Two upright posts guide the bar that drives eight pistons in a laboratory pipette. They also carry the drive motor's shelf.

Heights are from the top of the aluminium cylinder block, z = 0.

- The posts stand 60 mm apart on the block, which is solid beneath them.
- A 4 mm acetal seal plate lies on the block, with an 8.5 mm hole round each post. A loose stop ring of 8.2 mm bore, fitted after the post, fills z = 4 to 20.
- The bar is 26 mm high and runs on PTFE-lined bushes of 8 mm bore. Its underside travels from z = 20 to 55.
- The shelf, 6 mm thick, rests on the posts at z = 81 and must be removable.
- The drive's 80 N acts 16 mm from the row of pistons: each post takes 40 N lengthwise and 80 x 16 / 2 = 640 N mm of bending.
- Indoors, 15 to 35 °C.
- Yearly need: 400.

A bush needs a round, smooth and straight track, so the post is turned from 303 stainless, which cuts freely, and ground where the bushes run. At 7.97 mm it has 0.03 mm of play in an 8 mm bore. A chamfer at the top leads the bushes on.

The body is 81 mm long, from block to shelf. It passes through the seal plate and seats on the block itself, so the soft plate isn't clamped under it. An M5 end, 8 mm long, pulls it down. The bending then goes through a shoulder 7.97 mm wide instead of through the thread alone.

At the top, an M4 thread 7 mm deep lets the shelf come off without disturbing the posts.

The post is tightened with a bar through a 3 mm cross hole. This lies at z = 12, where the stop ring later covers it. The bushes never come below z = 20, so they don't run over its edge.

The model, in OpenSCAD:

```openscad
// Guide post.

$fn = 96;

// BAR_Z and SHELF_Z are from the block's underside; the post is drawn from the block's top, z = 0.
BLOCK_H = 52;
BAR_Z = 82;
BAR_H = 26;
STROKE = 25;
SHELF_Z = BAR_Z + BAR_H + STROKE;

STUD_M = 5;  // threaded end, screws into the cylinder block
STUD_L = 8;

length = SHELF_Z - BLOCK_H;
eps = 0.01;

// Pitch of a coarse thread.
function coarse(m) = lookup(m, [[3, 0.5], [4, 0.7], [5, 0.8], [6, 1], [8, 1.25]]);

// Profile of a threaded end, down from its shoulder at z = 0, with relief and chamfer.
function stud(m, length) =
    let (root = round(10 * (m - 1.4 * coarse(m))) / 10, relief = m < 4 ? 1 : 1.5)
    [[root, 0], [root, -relief], [m, -relief], [m, 0.5 - length], [m - 1, -length], [0, -length]];

// Revolves [diameter, z] points about z.
module turn(points) {
    rotate_extrude()
        polygon([for (p = points) [p[0] / 2, p[1]]]);
}

// Blind tapped hole, up from z = 0, drilled three pitches deeper than the thread.
module thread(m, depth) {
    core = m - coarse(m);
    floor_z = depth + 3 * coarse(m);
    turn([[0, -eps], [m, -eps], [m, depth], [core, depth], [core, floor_z], [0, floor_z + 0.3 * core]]);
}

// Takes the bar by which a round piece is tightened.
module tommy_hole(z, d = 3) {
    translate([0, 0, z])
        rotate([90, 0, 0])
            cylinder(d = d, h = 12, center = true);
}

difference() {
    turn(concat(
        [[0, length], [7.1, length], [7.97, length - 0.4], [7.97, 0]],
        stud(STUD_M, STUD_L)
    ));
    translate([0, 0, length])
        rotate([180, 0, 0])
            thread(4, 7);
    tommy_hole(12);
}
```
